- Joins the three legs of a small wooden easel at the top.
- Datum: the top of the easel, on its middle line, where the inner faces of the two front legs meet. From there each face runs down at 14.2° to the middle line. The legs are 8 mm deep.
- The rear leg, 5 × 7 mm, butts from below against a face square to the middle line, 24 mm down. A 2 × 10 mm dowel along that line joins it, with 4 mm in the leg.
- All joints are glued. Loads are light: a canvas of a few grams, a push of up to 3.3 N on it, and handling.
- Painted black; it shows from front and back. 60 a year.

Glued end to end, three thin legs would have hardly any joint. A wedge gives each front leg a glue face of 21.7 × 8 mm and sets the splay by its own angle, so the easel needs no fixture for it.

The sides follow the 14.2° of the legs, which makes the lower end 12.1 mm wide, ample for the 5 × 7 mm rear leg. The upper end stops 3 mm below the top, where the wedge is still 1.5 mm wide; run to a point, it would end in an edge that crumbles. It is 8 mm thick, flush with the legs on both sides.

It is laser-cut from beech with the grain along the middle line, so the glue faces run nearly with the grain, like those of the legs. The hole in the lower end is 2.05 mm wide and 6.5 deep: 6 for the dowel and the rest for glue.

The model, in CadQuery:

```python
"""Easel wedge. Its z = 0 is the top of the easel."""

import math
import cadquery as cq


def tan(angle):
    return math.tan(math.radians(angle))


EASEL_H = 200
EASEL_SPAN = 107
EASEL_LEG_W, EASEL_LEG_D = 6, 8
WEDGE_TOP, WEDGE_LOW = 3, 24  # the wedge glued into the crotch, measured down from the top
DOWEL_L = 10
HEAD_DOWEL_IN = 4  # how deep the dowel sits in the rear leg; the rest of it is in the wedge
EASEL_SPLAY = math.degrees(math.atan2((EASEL_SPAN - EASEL_LEG_W) / 2, EASEL_H))
DOWEL_HOLE = 2.05

wedge = (
    cq.Workplane("XZ")
    .polyline([(side * depth * tan(EASEL_SPLAY), -depth) for side, depth in ((-1, WEDGE_TOP), (-1, WEDGE_LOW), (1, WEDGE_LOW), (1, WEDGE_TOP))])
    .close()
    .extrude(EASEL_LEG_D / 2, both=True)
)
dowel_hole = (
    cq.Workplane("XY", origin=(0, 0, -WEDGE_LOW))
    .circle(DOWEL_HOLE / 2)
    .extrude(DOWEL_L - HEAD_DOWEL_IN + 0.5)
)

result = wedge.cut(dowel_hole)
```
